Hot gas from a circuit breaker's arc leaves each pole through the top of its arc chute. A baffle is needed between the steel arc plates and the outlet filter, so that no gas shoots straight through.

- It drops into a recess 88.4 mm wide and 93.5 mm from front to back. Its underside lies on the recess's ledge and on the arc plates, which it must keep in their slots.
- There are 16 arc plates, each 2 mm thick and 86.4 mm wide, standing across the recess. The first is centred 3.5 mm behind the recess's front edge, the next 14 follow from 9.5 mm on at 5.3 mm, and the last is at 84.5 mm.
- The filter plate lies 10 mm above that level and needs support round its edge.
- The filter has holes of 3 mm in pairs of rows, 182 in all. The first pair is centred 11.25 mm behind the recess's front edge, with its rows 4 mm apart; six more pairs follow at 12.4 mm. The holes lie between 6 and 42.5 mm to either side of the middle.
- The baffle should throttle the gas less than the filter does.
- It must insulate, and survive a short blast at an estimated 2 bar.
- 12,000 a year.

Gas that has to turn twice loses speed and heat to the walls, so the openings of baffle and filter are staggered. The baffle is a shallow tray with 12 slots in its floor, in two columns of six. Each slot is centred under the blank strip between two pairs of filter rows. The strip is 5.4 mm wide and the slot 6 mm, so hardly any gas finds a straight way. It rises through the slot, turns sideways in the 3.5 mm of space above the floor, and turns up again into the holes.

With a flat underside, the floor would shut five of the 15 gaps between the arc plates: the 1st, 2nd, 4th, 9th and 11th from the front have no slot above them, so their gas couldn't leave at the top. The underside therefore has two channels 36 mm wide and 2.5 mm deep, one under each column of slots, from 4.5 to 83.5 mm behind the recess's front edge. The plates are still held at their middles and ends.

At their narrowest the slots measure 35.9 × 5.9 mm, and the channels keep them clear of the arc plates' top edges. That gives 12 × 35.9 × 5.9 = about 2540 mm², against 182 × 7.07 = 1290 mm² in the filter, which therefore remains the throttle. Above the floor, the way out along the slots' 24 long sides is 24 × 35.9 × 3.5 = about 3000 mm², also well over the filter's area.

The floor is 6.5 mm thick, so that 4 mm remains above the channels. A rim brings the height to 10 mm, so the filter rests on it and the tray in turn holds the arc plates down. The blast is still to be tested, and with it whether the arc stays between the plates, since the channels join the gaps over their top edges.

BMC, a glass-filled thermoset, insulates and does not melt. It is compression moulded, with walls leaning 1° and the tray's inside corners rounded.

The model, in CadQuery:

```python
"""Baffle. Its slots lie under the blank strips between the filter's pairs of rows, so that the gas turns twice.
The chute's lid, over the filter, has a vent above each pair.
Two channels in the underside lead the gas from every gap between the arc plates to the slots.
Places are measured in the breaker: x = 0 is the pole's middle, y runs to the rear and z up.
The recess's front edge lies at y = 93.5 and its ledge at z = 289."""

import cadquery as cq

LID_Z = 299
VENT_Y = 100
VENT_W = 9.5
VENT_PITCH = 12.4
VENT_ROWS = 7
SPLITTER_Z = (236, 289)
FILTER_Z = LID_Z
FILTER = (-44, 44, 93.7, 186.8)
BAFFLE_T = 6.5
BAFFLE_X = 22
BAFFLE_SLOT = (36, 6)
CHANNEL_Y = (98, 177)  # from the first arc plate's rear face to the last one's front face
CHANNEL_DEPTH = 2.5

WALL = 2.5
DRAFT = 1

width = FILTER[1] - FILTER[0]
length = FILTER[3] - FILTER[2]
height = FILTER_Z - SPLITTER_Z[1]
center_x = (FILTER[0] + FILTER[1]) / 2
center_y = (FILTER[2] + FILTER[3]) / 2
floor_z = SPLITTER_Z[1] + BAFFLE_T
slots_y = VENT_Y + (VENT_W - VENT_PITCH) / 2 + VENT_ROWS / 2 * VENT_PITCH

# Tray, its walls leaning in towards the lid
body = (
    cq.Workplane("XY", origin=(center_x, center_y, SPLITTER_Z[1]))
    .placeSketch(cq.Sketch().rect(width, length).vertices().fillet(1))
    .extrude(height, taper=DRAFT)
)

# Pocket, opening out from a rounded floor
pocket = (
    cq.Workplane("XY", origin=(center_x, center_y, floor_z))
    .placeSketch(cq.Sketch().rect(width - 2 * WALL, length - 2 * WALL).vertices().fillet(2))
    .extrude(height, taper=-DRAFT)
    .faces("<Z")
    .edges()
    .fillet(1.2)
)

# Slots through the floor, narrowing downwards
slots = (
    cq.Workplane("XY", origin=(0, slots_y, floor_z))
    .placeSketch(
        cq.Sketch()
        .rarray(2 * BAFFLE_X, VENT_PITCH, 2, VENT_ROWS - 1)
        .rect(*BAFFLE_SLOT)
        .reset()
        .vertices()
        .fillet(1)
    )
    .extrude(-BAFFLE_T, taper=DRAFT)
)

# Channels in the underside, one under each column of slots, narrowing upwards
channels = (
    cq.Workplane("XY", origin=(0, (CHANNEL_Y[0] + CHANNEL_Y[1]) / 2, SPLITTER_Z[1]))
    .placeSketch(
        cq.Sketch()
        .rarray(2 * BAFFLE_X, 1, 2, 1)
        .rect(BAFFLE_SLOT[0], CHANNEL_Y[1] - CHANNEL_Y[0])
        .reset()
        .vertices()
        .fillet(1)
    )
    .extrude(CHANNEL_DEPTH, taper=DRAFT)
)

result = body.cut(pocket).cut(slots).cut(channels)
```
